Two people swing a 95 kg wheeled lifter round at the end of a path by raising one end on a pair of level handles, each welded to the face of a leg. Taking that face as datum, a flat brace comes down from the leg onto the handle's upper side 135 mm out, and a push-on rubber grip for 20 mm tube, 110 mm long with a 3 mm closed end, must have its middle about 416 mm out. The pair takes 324 N, all of which may fall on one handle if one person lifts early; hands, wet gloves and fertiliser wear the surface, and the yearly need is 120.

The grip fixes the outside at 20 mm. I take stainless 304 tube with a 3 mm wall, because paint would soon wear off where hands and grips rub; the handle is masked when the frame is coated.

A length of 468 mm brings the grip's middle to 416 mm. With all 324 N on one handle, the section at the brace sees 324 × 281 mm = 91 N m, or 152 MPa. Without the brace the weld at the leg would see 226 MPa, above the 205 MPa or so at which 304 yields.

The tube is sawn square at both ends and needs no other work: the leg closes one end and the grip the other.

CAD program (FreeCAD, mm):

```python
"""Handle."""

import FreeCAD as App
import Part
from FreeCAD import Vector

HANDLE_D = 20
HANDLE_WALL = 3
HANDLE_L = 468


def ring(d, bore, length):
    outer = Part.makeCylinder(d / 2, length)
    return outer.cut(Part.makeCylinder(bore / 2, length))


result = ring(HANDLE_D, HANDLE_D - 2 * HANDLE_WALL, HANDLE_L)
Part.show(result)
```
